Please draw the little support wheel for the squeegee of a scrubber robot; there are two per machine, so 200 a year.

It turns on a shoulder screw, 8 mm in diameter with a 20 mm long shoulder. At one end is the screw's 13 mm head, at the other a 12 mm washer against a flat lug. The screw's axis lies 29 mm above the floor while the rubber blades stand straight. The wheel should begin to carry once they have bent by 4 mm. It then bears up to 50 N at 1.05 m/s, and is dragged a little sideways whenever the squeegee swings.

The floor is wet with detergent and grit, nobody will grease it, and it must not mark the floor.

The radius follows from the floor: 29 - 4 = 25 mm, so 50 mm in diameter.

I turn it from acetal bar. Acetal takes up little water, needs no grease and leaves no marks, and turning needs no mould for 200 a year. The wheel is its own bearing: over an 8 mm screw and 19.5 mm of length, 50 N gives 0.3 MPa, and the bore slides at only 1.05 × 4 / 25 = 0.17 m/s. A separate bush would add a part for no gain.

The bore is 8.2 mm. The 19.5 mm length leaves 0.5 mm of end play on the shoulder, so tightening the screw cannot clamp the wheel.

On the lug's side a 16 mm boss stands 1 mm proud, and only that rubs on the washer; the rim keeps clear of the lug. Both rims have 3 mm chamfers, so the wheel slides sideways over joints instead of digging in.

CAD program (build123d, mm):

```python
"""Trail wheel."""

import math
from build123d import *

ROLLER_D = 25
ROLLER_PLAY = 0.25
SHOULDERS = {"Long": (10, 45, 8, 13), "Medium": (10, 35, 8, 13), "Short": (8, 20, 6, 11)}  # ISO 7379: shoulder, its length, thread, its length
TIP_D = 54
TRAIL_WHEEL = (50, 19.5)


def outline(points, grow=0):
    """A face through corners (x, y) or (x, y, radius), grown outward by grow."""
    spots = [Vector(*p[:2]) for p in points]
    sense = math.copysign(1, sum(a.cross(b).Z for a, b in zip(spots, spots[1:] + spots[:1])))
    corners = []
    for k, point in enumerate(points):
        into, out = (spots[k] - spots[k - 1]).normalized(), (spots[(k + 1) % len(spots)] - spots[k]).normalized()
        turn = math.atan2(into.cross(out).Z, into.dot(out))
        middle = (into + out).normalized()
        outward = Vector(middle.Y, -middle.X) * sense
        convex = math.copysign(1, turn * sense)
        tip = spots[k] + outward * (grow / math.cos(turn / 2))
        radius = max(point[2] + grow * convex, 0) if len(point) > 2 else 0
        run = radius * math.tan(abs(turn) / 2)
        corners.append((tip - into * run, tip - outward * (convex * radius * (1 / math.cos(turn / 2) - 1)), tip + out * run))
    edges = []
    for (start, crest, end), following in zip(corners, corners[1:] + corners[:1]):
        if (end - start).length > 1e-6:
            edges.append(Edge.make_three_point_arc(start, crest, end))
        if (following[0] - end).length > 1e-6:
            edges.append(Edge.make_line(end, following[0]))
    face = Face(Wire(edges))
    return face if face.normal_at().Z > 0 else -face


def turned(profile):
    """Revolves (radius, z) about Z."""
    revolve(Plane.XZ.location * outline(profile), Axis.Z)


ROLLER_LONG = SHOULDERS["Medium"][1] - 2 * ROLLER_PLAY
ROLLERS = {  # outer profile (radius, z), bore
    "bumper_roller": ([(ROLLER_D / 2 - 2, 0), (ROLLER_D / 2, 2), (ROLLER_D / 2, ROLLER_LONG - 2), (ROLLER_D / 2 - 2, ROLLER_LONG)], 10.2),
    "tip_roller": ([(TIP_D / 2 - 2, 0), (TIP_D / 2, 2), (TIP_D / 2, 31), (TIP_D / 2 - 2, 33), (10, 33), (10, ROLLER_LONG)], 10.2),
    "trail_wheel": ([(TRAIL_WHEEL[0] / 2 - 3, 0), (TRAIL_WHEEL[0] / 2, 3), (TRAIL_WHEEL[0] / 2, TRAIL_WHEEL[1] - 4), (TRAIL_WHEEL[0] / 2 - 3, TRAIL_WHEEL[1] - 1), (8, TRAIL_WHEEL[1] - 1), (8, TRAIL_WHEEL[1])], 8.2)}


def make_roller(profile, bore):
    with BuildPart() as part:
        turned([(bore / 2, 0), *profile, (bore / 2, profile[-1][1])])
    return part.part


result = make_roller(*ROLLERS['trail_wheel'])
```
